Between hip and knee of a walking robot, whose axes are parallel and 56 mm apart, this piece joins the hip servo to the knee servo. Measured from its own output axis, each case runs 10 mm one way and 30 mm to its tail, is 20 mm wide, and has raised faces 45 mm apart that begin 13 mm from the axis, with screw holes at 16 mm on the centre line and at 27 mm, ±7 mm. Forks with round ends of 10 mm radius turn on both axes in the plane of those faces, the hip from 45° back to 90° forward and the knee from 0 to 125°, each servo stalls at 0.73 N m, and 40,000 pieces are needed a year.

Tail to tail in line, the two servos need 60 mm, 4 mm more than there is. So I fold them: the hip servo's tail points 21° forward of the line between the axes, and the knee servo's 43°. With the knee at 125°, the shin then still stands 98° from its servo's tail.

The piece is a channel stamped in 1 mm 5052-H32. Two cheeks, 45.3 mm apart inside, lie on the raised faces, and a 24 mm long web joins them in front. The rear stays open, so both servos slide in from there. The web stops the hip servo with its holes in line.

The cheeks begin 13.5 mm from each axis, 3.5 mm clear of the forks' round ends. Three screws a side hold each servo. At stall they carry about 730 / (6 × 7.7) = 16 N each, or 8 MPa where a 2 mm screw bears on the sheet.

CAD program (CadQuery, mm):

```python
"""Thigh. Holds the hip pitch servo (at the origin) and the knee servo tail to tail."""

import math
import cadquery as cq

THIGH = 56  # hip pitch to knee
HIP_SERVO_LEAN = 21  # both thigh servos point their tails forward of the line from hip to knee
KNEE_SERVO_LEAN = 43
T = 1  # all brackets
BEND_R = 1
CLEAR_D = 2.2
FIT = 0.15  # clearance a side between a bracket's cheeks and the servo; the screws draw the cheeks in
SERVO_TAIL = 30
SERVO_W = 20
FACE = 22.5  # horn, idler and shoulders from the middle
SCREW_IN = 3  # case screws from the case's sides
CASE_V = SERVO_W / 2 - SCREW_IN
TAIL_HOLES = [(SERVO_TAIL - SCREW_IN, v) for v in (-CASE_V, CASE_V)]
SHOULDER_HOLES = [(16, 0), *TAIL_HOLES]
CHEEK_IN = FACE + FIT
CASE_SIDE = SERVO_W / 2
WEB_V = CASE_SIDE + FIT - BEND_R  # where a channel's bend begins; its web stops the servo with the holes in line
LINK_WEB = (13.5, 34.5)
THIGH_WEB = (21, 45)


def turned(point, degrees, about=(0, 0)):
    """The point turned about the origin, then moved to about."""
    c, s = math.cos(math.radians(degrees)), math.sin(math.radians(degrees))
    return (about[0] + point[0] * c - point[1] * s, about[1] + point[0] * s + point[1] * c)


def channel(cheek, half, web):
    """Two cheeks, half from the middle, and the web that joins them along y = WEB_V from web[0] to web[1]."""
    bend_z = half - BEND_R
    outer = BEND_R + T
    mid_in, mid_out = BEND_R * math.sqrt(0.5), outer * math.sqrt(0.5)
    part = (
        cq.Workplane("YZ")
        .workplane(offset=web[0])
        .moveTo(WEB_V, half + T)
        .threePointArc((WEB_V + mid_out, bend_z + mid_out), (WEB_V + outer, bend_z))
        .lineTo(WEB_V + outer, -bend_z)
        .threePointArc((WEB_V + mid_out, -bend_z - mid_out), (WEB_V, -half - T))
        .lineTo(WEB_V, -half)
        .threePointArc((WEB_V + mid_in, -bend_z - mid_in), (WEB_V + BEND_R, -bend_z))
        .lineTo(WEB_V + BEND_R, bend_z)
        .threePointArc((WEB_V + mid_in, bend_z + mid_in), (WEB_V, half))
        .close()
        .extrude(web[1] - web[0])
    )
    upper = cheek.translate((0, 0, half))
    return part.union(upper).union(upper.mirror("XY"))


def on_knee_servo(point):
    """A point of the knee servo, in the hip pitch servo's plan."""
    knee = turned((THIGH, 0), -HIP_SERVO_LEAN)
    return turned((point[0], -point[1]), 180 - HIP_SERVO_LEAN - KNEE_SERVO_LEAN, knee)


near = LINK_WEB[0]
outline = [(THIGH_WEB[0], WEB_V), (18.7, WEB_V), (near, 3.5), (near, -3.5), (19.5, -CASE_SIDE), (SERVO_TAIL, -CASE_SIDE),
           on_knee_servo((near, -7)), on_knee_servo((near, 3.5)), on_knee_servo((19.5, CASE_SIDE)),
           on_knee_servo((SERVO_TAIL - 0.5, CASE_SIDE)), (THIGH_WEB[1], WEB_V)]
holes = (
    cq.Workplane("XY")
    .pushPoints([*SHOULDER_HOLES, *map(on_knee_servo, SHOULDER_HOLES)])
    .circle(CLEAR_D / 2)
    .extrude(T)
)
cheek = (
    cq.Workplane("XY")
    .polyline(outline)
    .close()
    .extrude(T)
    .edges("|Z")
    .filter(lambda e: round(e.Center().x, 3) not in THIGH_WEB)  # the corners at the web's ends stay sharp
    .fillet(1.5)
    .cut(holes)
)

result = channel(cheek, CHEEK_IN, THIGH_WEB)
```
